This is the floor of an indoor robot, to which everything else is fixed. Datum: body centre at floor level; x across, y along, towards the rear.

1. Four castors, 100 mm high, at (±140, ±305), with M6 bolts on 54 mm squares. One pair may take 620 N, 30 mm beyond its swivels.
2. The middle has 25 mm of ground clearance. It carries the drives' upright guide shafts (M6) at (±143, ±55), a lifter (M5, 36 x 24 mm) at the centre and a 12.5 kg battery, 240 x 140 mm, in a steel tray at y 148. An inertial sensor takes M4 screws at (0, -128) and (0, -172).
3. Wheel housings need it open beyond x ±168, within y ±82.
4. Steel walls with tenons at their feet are welded on: side walls at x ±161, to y ±250; cross walls at y ±243.
5. Covers, inside faces at x ±218 and y ±388, take M4 screws 38 mm up at the sides and 58 mm up at the ends.
6. Charging contacts pass the rear end, 70 mm up, through 97 x 33 mm; their block takes M4 screws at x ±56.
7. Each shelf carries a laser scanner, on M4 screws at (±52, ±350) and (0, ±286), and two M4 posts at (±80, ±272). Leads pass it in grommets for 25 mm holes at (±36, ±266).
8. Lights line the covers' corners, from x ±74 at the ends round to y ±270 at the sides. They lie 75 to 119 mm up and stand 6 mm in from the covers' inside faces.
9. 60 a year.

One 4 mm S235 sheet, laser-cut and folded, sets all these heights from a single datum. The middle lies 25 mm up; at y ±226 the sheet steps up to shelves 100 mm high for the castors, then folds down at each end to back the covers. Four side lips, 125 mm long, back the covers at the sides. A flat plate with castor brackets would need more welds and more places to align.

The shelf overhangs the side walls. With 620 N at y 335 and the walls ending at y 250, the stress is 620 x 85 / (400 x 4² / 6) = 49 MPa, well under 235 MPa.

The thickness also gives M4 threads 4 / 0.7 = 5.7 turns, so the covers screw straight in. These holes are tapped in a jig after folding. Slots locate the walls' tenons for welding. A 210 x 110 mm window under the battery saves weight, and its tray closes it.

The model, in CadQuery:

```python
"""Base pan."""

import cadquery as cq

BODY_W, BODY_L, BODY_R = 440, 780, 80
BODY_Z, BODY_TOP = 25, 338
SIDE, END = BODY_W / 2, BODY_L / 2
CORNER_Y = END - BODY_R
SKIN = 2  # aluminium sheet of the covers
HATCH_Y = 150
PAN_T, PAN_X, PAN_Y, SHELF_Z = 4, 200, 226, 100
PAN_TOP, SHELF_TOP = BODY_Z + PAN_T, SHELF_Z + PAN_T
SHELF_R = 60
LIP_Y, LIP_Z, LIP_SCREW_Z, SKIRT_SCREW_Y = (90, 215), 50, 38, 203
APRON_NECK, APRON_X, APRON_Z = 66, 135, (42, 72)  # the pan's ends, which back the end covers
APRON_SCREW_X, APRON_SCREW_Z = 125, 58
WHEEL_NOTCH_X, WHEEL_NOTCH_Y, WHEEL_NOTCH_R = 168, 82, 8
WALL_X = 161
TENON, TENON_PLAY, WALL_TENON_Y, CROSS_TENON_X = 20, 0.2, 130, 100
CROSS_Y = 243
SHELF_GROMMET_X, SHELF_GROMMET_Y, SHELF_GROMMET_D = 36, 266, 25
CASTOR_X, CASTOR_Y = 140, 305
CASTOR_HOLES = 54
NOSE_POST_X = 80
NOSE_POST_Y = 272
GEAR_FACE = 128
CARRIER_T = 30
GUIDE_Y = 55
GUIDE_X = GEAR_FACE + CARRIER_T / 2
FOOT_HOLES = (36, 24)
BATTERY = (240, 140, 220)
BATTERY_Y = 148
BATTERY_RIM = 15
SCANNER_Y = 338
LEVEL_SCREWS = [(-52, -12), (52, -12), (0, 52)]
IMU_Y = -150
IMU_HOLES = 44
CONTACT_Z = 70
BLOCK_BOSS = (96, 32, PAN_T)
BLOCK_SCREW_X = 56
CONTACT_WINDOW = (BLOCK_BOSS[0] + 1, BLOCK_BOSS[1] + 1)
CLEARANCE = {3: 3.4, 4: 4.5, 5: 5.5, 6: 6.6, 8: 9}
WIDE_CLEARANCE = {4: 5.5, 5: 6, 6: 7}  # where a piece meets the welded chassis, and in thick laser-cut plate
CLINCH = {4: (7.9, 2, 5.4), 6: (11, 4, 8.7)}  # body, height, shank
TAP_D = 4
BOTH = (1, -1)


def grid(dx, dy, x=0, y=0):
    return [(x + i * dx / 2, y + j * dy / 2) for i in BOTH for j in BOTH]


FOOT_SCREWS = grid(*FOOT_HOLES)
NOSE_POSTS = grid(2 * NOSE_POST_X, 2 * NOSE_POST_Y)
LEVEL_TAPS = [(k * x, k * (y - SCANNER_Y)) for x, y in LEVEL_SCREWS for k in BOTH]
IMU_TAPS = [(0, IMU_Y + y * IMU_HOLES / 2) for y in BOTH]
CASTOR_BOLTS = [p for x, y in grid(2 * CASTOR_X, 2 * CASTOR_Y) for p in grid(CASTOR_HOLES, CASTOR_HOLES, x, y)]


def bent(plane, side):
    """The symmetric section of a sheet that is bent at right angles; side lists one half's corners and their radii."""
    corners = [*side, *[(-x, z, r) for x, z, r in reversed(side)]]
    points = [cq.Vector(x, z) for x, z, _ in corners]
    bends = []
    for i, (_, _, r) in enumerate(corners):
        p, before, after = points[i], points[i - 1], points[(i + 1) % len(points)]
        bends.append((p + (before - p).normalized() * r, p + (after - p).normalized() * r, r))
    start = bends[-1][1]
    section = plane.moveTo(start.x, start.y)
    for a, b, r in bends:
        section = section.lineTo(a.x, a.y)
        if r:
            section = section.tangentArcPoint((b.x, b.y), relative=False)
    return section.close()


INNER_R, OUTER_R = PAN_T, 2 * PAN_T

# apron, castor shelf, wall and floor
tip, wall = END - SKIN, PAN_Y + PAN_T
end = [
    (wall, BODY_Z, OUTER_R),
    (wall, SHELF_Z, INNER_R),
    (tip - PAN_T, SHELF_Z, INNER_R),
    (tip - PAN_T, APRON_Z[0], 0),
    (tip, APRON_Z[0], 0),
    (tip, SHELF_TOP, OUTER_R),
    (PAN_Y, SHELF_TOP, OUTER_R),
    (PAN_Y, PAN_TOP, INNER_R),
]
pan = bent(cq.Workplane("YZ", origin=(-PAN_X, 0, 0)), end).extrude(2 * PAN_X)

# the castor shelves clear the lights
outline = (
    cq.Workplane("XY")
    .rect(2 * PAN_X, 2 * (CORNER_Y + SHELF_R))
    .extrude(BODY_TOP)
    .edges("|Z")
    .fillet(SHELF_R)
    .union(cq.Workplane("XY").rect(2 * APRON_X, BODY_L).extrude(BODY_TOP))
)
pan = pan.intersect(outline)
pan = pan.cut(
    cq.Workplane("XY", origin=(0, 0, APRON_Z[1]))
    .pushPoints(grid(2 * APRON_NECK + BODY_R, 2 * (CORNER_Y + SHELF_R) + BODY_R))
    .rect(BODY_R, BODY_R)
    .extrude(BODY_R)
)

# lips for the side covers
lip = SIDE - SKIN
lip_side = [
    (lip, BODY_Z, OUTER_R),
    (lip, LIP_Z, 0),
    (lip - PAN_T, LIP_Z, 0),
    (lip - PAN_T, PAN_TOP, INNER_R),
]
for y in (LIP_Y[1], -LIP_Y[0]):
    pan = pan.union(bent(cq.Workplane("XZ", origin=(0, y, 0)), lip_side).extrude(LIP_Y[1] - LIP_Y[0]))

wheel_notches = (
    cq.Workplane("XY")
    .pushPoints([(x * (WHEEL_NOTCH_X + BODY_R / 2), 0) for x in BOTH])
    .rect(BODY_R, 2 * WHEEL_NOTCH_Y)
    .extrude(BODY_TOP)
    .edges("|Z")
    .fillet(WHEEL_NOTCH_R)
)
# a tenon lies against the slot's inner side; the gap takes a plug weld
slots = (
    cq.Workplane("XY")
    .pushPoints(grid(2 * WALL_X + PAN_T, 2 * WALL_TENON_Y))
    .rect(PAN_T, TENON + TENON_PLAY)
    .extrude(BODY_TOP)
)
cross_slots = (
    cq.Workplane("XY")
    .pushPoints(grid(2 * CROSS_TENON_X, 2 * CROSS_Y + PAN_T))
    .rect(TENON + TENON_PLAY, PAN_T)
    .extrude(BODY_TOP)
)
# the battery tray closes this window
battery_window = (
    cq.Workplane("XY")
    .center(0, BATTERY_Y)
    .rect(BATTERY[0] - 2 * BATTERY_RIM, BATTERY[1] - 2 * BATTERY_RIM)
    .extrude(BODY_TOP)
    .edges("|Z")
    .fillet(15)
)
pan = pan.cut(wheel_notches).cut(slots).cut(cross_slots).cut(battery_window)

for points, diameter in [
    (CASTOR_BOLTS, CLINCH[6][2]),
    (grid(2 * GUIDE_X, 2 * GUIDE_Y), WIDE_CLEARANCE[6]),
    (FOOT_SCREWS, CLEARANCE[5]),
    (grid(2 * SHELF_GROMMET_X, 2 * SHELF_GROMMET_Y), SHELF_GROMMET_D),
    (NOSE_POSTS + LEVEL_TAPS + IMU_TAPS, TAP_D),
]:
    pan = pan.cut(cq.Workplane("XY").pushPoints(points).circle(diameter / 2).extrude(BODY_TOP))

contact_window = (
    cq.Workplane("XZ", origin=(0, END, CONTACT_Z))
    .rect(*CONTACT_WINDOW)
    .extrude(SKIN + PAN_T)
    .edges("|Y")
    .fillet(4)
)
pan = pan.cut(contact_window)

# taps in the aprons, for the end covers and the contact block
apron_taps = [(x * APRON_SCREW_X, APRON_SCREW_Z) for x in BOTH]
block_taps = [(x * BLOCK_SCREW_X, CONTACT_Z) for x in BOTH]
for y, points in [(1, apron_taps + block_taps), (-1, apron_taps)]:
    pan = pan.cut(
        cq.Workplane("XZ", origin=(0, y * tip, 0))
        .pushPoints(points)
        .circle(TAP_D / 2)
        .extrude(y * (PAN_T + 1))
    )

# taps in the lips, for the skirts and the side covers
pan = pan.cut(
    cq.Workplane("YZ", origin=(-SIDE, 0, 0))
    .pushPoints([(k * y, LIP_SCREW_Z) for y in (SKIRT_SCREW_Y, HATCH_Y) for k in BOTH])
    .circle(TAP_D / 2)
    .extrude(BODY_W)
)

result = pan
```
